- One of a pair that carries a connection panel above a robot's elbow motor.
- Datum: the motor's axis on its deck; x along the arm, y out to the side, z up. The second leg stands turned by 180° about x 10.
- Deck: M4 threads at x −4 and 24, y 35.5, screwed from above.
- The motor is 60 mm square, so it reaches y 30.
- The panel's side flange has its inner face at y 47. Its M4 screws come from outside at x −4 and 24, z 127; no hand fits behind. The panel's underside is above z 141.
- A cable bridge between the legs is screwed on from outside, with M4 at x 3 and 17, z 109.
- Load: 1.5 kg on the pair, pushed sideways with 27 N as the arm swings.
- 1,200 a year, indoors.

An angle with one bend joins a level deck to an upright flange, so the leg is cut by laser from 2 mm DC01 and bent once, with a 2 mm inner radius. Zinc protects it and keeps it conductive.

The web is 42 mm wide and 135 mm high, which stays under the panel. The foot is 16.5 mm deep and ends at y 30.5, only 0.5 mm from the motor; the deck's threads leave no better place.

If each leg stood alone, 13.5 N at 127 mm would bend it at 13.5 × 127/28 = 61 MPa. DC01 bears that, and panel and bridge brace the pair.

Two 5.4 mm holes at z 127 take clinch nuts on the inside, since nobody can hold a nut there. The bridge and foot holes are plain 4.5 mm. All holes are symmetrical about the leg's middle, so one piece serves both sides.

The model, in OpenSCAD:

```openscad
// Panel leg. Its back is the plane y = 0, its foot points to -y. The origin is the brief's x 10, y 47, z 0.

$fn = 96;
eps = 0.01;

CLEARANCE_4 = 4.5;
CLINCH_HOLE = 5.4;
SHEET = 2;
SHEET_BEND = 2;
SIZE_20_HEIGHT = 29;  // size 20
MOTOR_GAP = 13;
OUTPUT_RECESS = 2;
J2_REDUCER_Z = SIZE_20_HEIGHT - OUTPUT_RECESS;
DECK_Z = J2_REDUCER_Z + MOTOR_GAP;
LEG_W = 42;
LEG_Y = 47;
LEG_TOP = 175;
LEG_TOE = 30.5;
LEG_SCREW_Z = 167;
LEG_PITCH = 28;
LEG_THREAD_Y = 35.5;
BRIDGE_SCREW_Z = 149;
BRIDGE_PITCH = 14;

LEG_H = LEG_TOP - DECK_Z;
LEG_FOOT_HOLES = [for (s = [-1, 1]) [s * LEG_PITCH / 2, LEG_Y - LEG_THREAD_Y]];  // along the leg, and in from its back
LEG_NUTS = [for (s = [-1, 1]) [s * LEG_PITCH / 2, LEG_SCREW_Z - DECK_Z]];
LEG_BRIDGE_HOLES = [for (s = [-1, 1]) [s * BRIDGE_PITCH / 2, BRIDGE_SCREW_Z - DECK_Z]];

function arc(centre, r, from, to, steps = 24) =
    [for (i = [0 : steps]) let (a = from + (to - from) * i / steps) centre + r * [cos(a), sin(a)]];

// Holes down from z = 0, open at both ends.
module drill(points, diameter, depth) {
    for (p = points)
        translate([p[0], p[1], -depth - eps])
            cylinder(d = diameter, h = depth + 2 * eps);
}

// The bent sheet from the side: y to the right, z up.
module leg_section() {
    bend = SHEET + SHEET_BEND;
    centre = [-bend, bend];
    polygon(concat(
        [[0, LEG_H]],
        arc(centre, bend, 0, -90),
        [[LEG_TOE - LEG_Y, 0], [LEG_TOE - LEG_Y, SHEET]],
        arc(centre, SHEET_BEND, -90, 0),
        [[-SHEET, LEG_H]]
    ));
}

// The upright face.
module leg_web() {
    r = 4;
    hull() {
        translate([-LEG_W / 2, 0]) square([LEG_W, r]);
        for (s = [-1, 1])
            translate([s * (LEG_W / 2 - r), LEG_H - r]) circle(r);
    }
}

module leg() {
    difference() {
        intersection() {
            rotate([90, 0, 90])
                linear_extrude(2 * LEG_W, center = true) leg_section();
            translate([0, eps, 0]) rotate([90, 0, 0])
                linear_extrude(LEG_Y) leg_web();
        }
        translate([0, 0, SHEET])
            drill([for (p = LEG_FOOT_HOLES) [p[0], -p[1]]], CLEARANCE_4, SHEET);
        translate([0, -SHEET, 0]) rotate([90, 0, 0]) {
            drill(LEG_NUTS, CLINCH_HOLE, SHEET);
            drill(LEG_BRIDGE_HOLES, CLEARANCE_4, SHEET);
        }
    }
}

leg();
```
